A robot's upper arm swings through 166° between two cheeks. A gearbox carries it on one side; this part is the pivot on the other, and the arm's cables pass through it. Depths run inward from the cheek's outer seat.

- Cheek: aluminium, 12.5 mm thick, with a 66 H7 bore. At its mouth is a rebate, 68.3 mm across and 2.1 mm deep, for an O-ring of 1.5 mm cord. Six M4 threads lie on a 76 mm circle.
- Arm: its face turns at 15 mm depth. It holds a two-lip seal for a 60 mm shaft from 14.7 to 21.7 mm, 0.3 mm proud of the face, and a bearing of 60 mm bore from 22 to 32 mm.
- Cables: at least 40 mm clear, inside a plastic liner 2 mm thick that snaps behind the part's inner end.
- Load: 7 kN at the bearing when the arm hits its stop.
- Hosed water gets between cheek and arm; a sealed cover keeps the cheek's outer side dry. The part goes in and out from outside, with the cover off.

Everything has to enter from outside, so the diameters step down inward: an 86 mm flange, a 66 mm pilot, a 60 mm journal. The pilot ends at 14 mm depth, 1 mm short of the turning arm and 0.7 mm short of its seal. The journal runs on to 32 mm and carries both seal and bearing.

A 50 mm bore leaves 46 mm clear inside the liner and a wall of 5 mm. At 7 kN, 13 mm from the journal's root, the bending stress is 7,000 × 13 / 10,980, about 8 MPa, so the cables may have the room. The bore's inner edge stays square for the liner to catch behind; the outer edge has a 1 mm chamfer.

The flange is 4 mm thick, with six 4.5 mm holes, and shuts the O-ring into its rebate. The journal is 0.01 mm under size, so the bearing slides on by hand.

420 stainless gives the seal's lips a track that resists rust. Journal, pilot and seat are turned in one chucking, which keeps the arm's axis true; the holes are drilled on the mill.

The model, in CadQuery:

```python
"""J2 trunnion. z = 0 is the cheek's outer seat and z points outward, so depths into the cheek are negative."""

import cadquery as cq

CLEAR = {3: 3.4, 4: 4.5, 5: 5.5, 6: 6.6, 8: 9, 10: 11, 12: 13.5}
PLAY = 0.04  # a pilot is this much under its H7 bore
LEAD = 0.5  # lead-in chamfer

hub, seat, seal = 55, 70, 7
bearing = (60, 78, 10)
flange_t = 4
pcd, n, m = 76, 6, 4

journal, pilot, flange, way = (bearing[0] - 0.01) / 2, (66 - PLAY) / 2, 86 / 2, 50 / 2
step = hub - seat + 1
tip = hub - seat - seal - bearing[2]

outside = [
    (journal - LEAD, tip),
    (journal, tip + LEAD),
    (journal, step),
    (pilot - LEAD, step),
    (pilot, step + LEAD),
    (pilot, 0),
    (flange, 0),
    (flange, flange_t - LEAD),
    (flange - LEAD, flange_t),
]
inside = [(way, tip), (way, flange_t - 1), (way + 1, flange_t)]

result = (
    cq.Workplane("XZ")
    .polyline(outside + inside[::-1])
    .close()
    .revolve(360, (0, 0, 0), (0, 1, 0))
    .faces(">Z")
    .workplane(origin=(0, 0, 0))
    .polarArray(pcd / 2, 180 / n, 360, n)
    .hole(CLEAR[m])
)
```
